Design the endless belt on which one side of a 97 kg (loaded) tracked robot drives. 60 are needed a year.

- It runs round two wheels of 113 mm radius whose axles are 620 mm apart.
- Each wheel has 36 evenly spaced pockets in the middle of its tread, 21 mm wide, 8 mm deep and 12.5 mm long at the rim. These drive the belt.
- Rollers of 50 mm radius bear on the inside of both runs. They have a central groove 22 mm wide and 8 mm deep.
- From the middle of the tread, a wheel flange stands 30 mm away on the inner side and a neighbouring belt 32 mm away on the outer side.
- The drive wheel gives up to 90 N m; the belt runs at 1 m/s.
- It must grip stair edges (180 mm rise, 270 mm going) and work in rain, mud and grit. Its length must not grow in use.

Grip and flexing call for natural rubber, but rubber alone would stretch out of step with the pockets. The belt is therefore press-moulded over an endless aramid ply 1.2 mm thick, centred 1.6 mm from the inside. The pitch line then has a radius of 114.6 mm, and 2 × 620 + 2π × 114.6 = 1,960 mm holds exactly 98 pitches of 20 mm. The pull is 90 / 0.1146 = 785 N.

At each pitch there is a drive lug inside, 20 mm wide and 7 mm high, tapering from 8.6 to 5 mm so that it enters and leaves its pocket freely. About 18 lugs share the pull, 44 N each.

Outside, cleats 7 mm high run straight across to hook on stair edges. The carcass is 6 mm thick and 56 mm wide, clear of flange and neighbour.

With lugs central and cleats straight, a two-part mould can open along the belt's width. The 54 mm ply stands on its edge in it, so it shows at one side.

The part in FreeCAD (millimetres):

```python
"""Main track."""

import math
import FreeCAD as App
import Part
from FreeCAD import Vector

AXLE_Y = 310
BELT_W = 56
CARCASS = 6
CLEAT_H = 7
CORD, CORD_T, CORD_W = 1.6, 1.2, 54  # the aramid ply: its middle from the belt's inside, thickness, width
CLEAT, LUG, LUG_H, LUG_W = (11, 8), (9, 5), 7, 20  # lengths at root and tip
WHEEL_R = 113
MAIN_LUGS = 98
Z = Vector(0, 0, 1)


def sin(angle):
    return math.sin(math.radians(angle))


def cos(angle):
    return math.cos(math.radians(angle))


def polar(radius, angle):
    return Vector(radius * cos(angle), radius * sin(angle), 0)


def loop(centres, r, width):
    """A solid with the outline of a cord drawn round two equal wheels, up from the belt's lower edge."""
    z = -BELT_W / 2
    a, b = Vector(0, -r, z), Vector(centres, -r, z)
    c, d = Vector(centres, r, z), Vector(0, r, z)
    outline = Part.Wire([
        Part.LineSegment(a, b).toShape(),
        Part.Arc(b, Vector(centres + r, 0, z), c).toShape(),
        Part.LineSegment(c, d).toShape(),
        Part.Arc(d, Vector(-r, 0, z), a).toShape(),
    ])
    return Part.Face(outline).extrude(Z * width)


def belt_band(centres, inside, outside, width):
    return loop(centres, WHEEL_R + outside, width).cut(loop(centres, WHEEL_R + inside, width))


def cord_ply(centres):
    """The endless ply stands on its edge in the mould, and fixes the belt's length."""
    return belt_band(centres, CORD - CORD_T / 2, CORD + CORD_T / 2, CORD_W)


def tooth(sizes, root, top, width):
    z = -width / 2
    points = [
        Vector(root, -sizes[0] / 2, z),
        Vector(top, -sizes[1] / 2, z),
        Vector(top, sizes[1] / 2, z),
        Vector(root, sizes[0] / 2, z),
    ]
    return Part.Face(Part.makePolygon(points + points[:1])).extrude(Z * width)


def track(centres, count):
    """A belt round a wheel at the origin and an equal one on +x, with a cleat and a drive lug at each pitch."""
    big = WHEEL_R + CORD
    arc, run = math.radians(90) * big, centres
    pitch = 2 * (arc + run + arc) / count

    def place(k):
        s, side = min(k, count - k) * pitch, 1 if k <= count / 2 else -1
        if s <= arc:
            facing = 180 - math.degrees(s / big)
            point = polar(WHEEL_R, facing)
        elif s <= arc + run:
            facing = 90
            point = Vector(s - arc, WHEEL_R, 0)
        else:
            facing = 90 - math.degrees((s - arc - run) / big)
            point = Vector(centres, 0, 0) + polar(WHEEL_R, facing)
        return App.Placement(Vector(point.x, side * point.y, 0), App.Rotation(Z, side * facing))

    cleat = tooth(CLEAT, CARCASS - 1, CARCASS + CLEAT_H, BELT_W)
    lug = tooth(LUG, 0.8, -LUG_H, LUG_W)
    teeth = []
    for k in range(count):
        matrix = place(k).toMatrix()
        teeth += [cleat.transformed(matrix), lug.transformed(matrix)]
    belt = belt_band(centres, 0, CARCASS, BELT_W).multiFuse(teeth).removeSplitter()
    return belt.cut(cord_ply(centres))


result = track(2 * AXLE_Y, MAIN_LUGS)
Part.show(result)
```
